Bearing between an aluminium piston and its anodised aluminium bore, in an air cylinder with a 10 mm stroke at 100 mm/s.

- Bore: 80 mm.
- Piston: 79.4 mm across, in one piece. The groove for this part has a 76 mm floor and is 4.2 mm wide. The part must get over the rim to reach it.
- Side load: up to 79 N.
- Air comes from behind, at up to 10 bar, and has to pass this part to reach the seal in front of it.
- It must not jam in the bore at 80 °C or drop out of use at -20 °C.
- Copper alloys and PTFE are banned.
- 3,000 a year.

Metal must not touch metal here, and bronze and PTFE are out, so the ring is acetal. It is turned from tube, bore and running face in one chucking, because its thickness sets the piston's play.

The outside is 79.9 mm, 0.1 mm less than the bore and 0.5 mm more than the piston, so the ring touches first. Inside it is 76 mm and rests on the groove's floor. It is 4 mm wide, with 0.2 mm to spare. At 79 N the pressure stays below 0.3 MPa.

A 2 mm slit does three jobs. It lets the ring open over the rim, and it lets air through to the seal. It also takes up growth: at 80 °C the ring lengthens against the aluminium by π x 78 x 87 x 10⁻⁶ x 60 = 1.3 mm, so the slit doesn't close. The outer edges are chamfered 0.3 mm.

The model, in FreeCAD:

```python
"""Guide ring. Middle on z = 0. The slit lets it open over the piston, passes air to the seal and takes up its growth when warm."""

import FreeCAD as App
import Part
from FreeCAD import Vector

BORE = 80
BREAK = 0.3  # broken edge
GUIDE_D = BORE - 0.1
GUIDE_BORE = 76
GUIDE_W = 4
GUIDE_SLIT = 2

r_in = GUIDE_BORE / 2
r_out = GUIDE_D / 2
h = GUIDE_W / 2

# section on the slit side, with the outer edges broken
section = Part.makePolygon([
    Vector(0, r_in, -h),
    Vector(0, r_in, h),
    Vector(0, r_out - BREAK, h),
    Vector(0, r_out, h - BREAK),
    Vector(0, r_out, -h + BREAK),
    Vector(0, r_out - BREAK, -h),
    Vector(0, r_in, -h),
])
ring = Part.Face(section).revolve(Vector(0, 0, 0), Vector(0, 0, 1), 360)

slit = Part.makeBox(GUIDE_SLIT, BORE, GUIDE_W, Vector(-GUIDE_SLIT / 2, 0, -h))
result = ring.cut(slit)

Part.show(result)
```
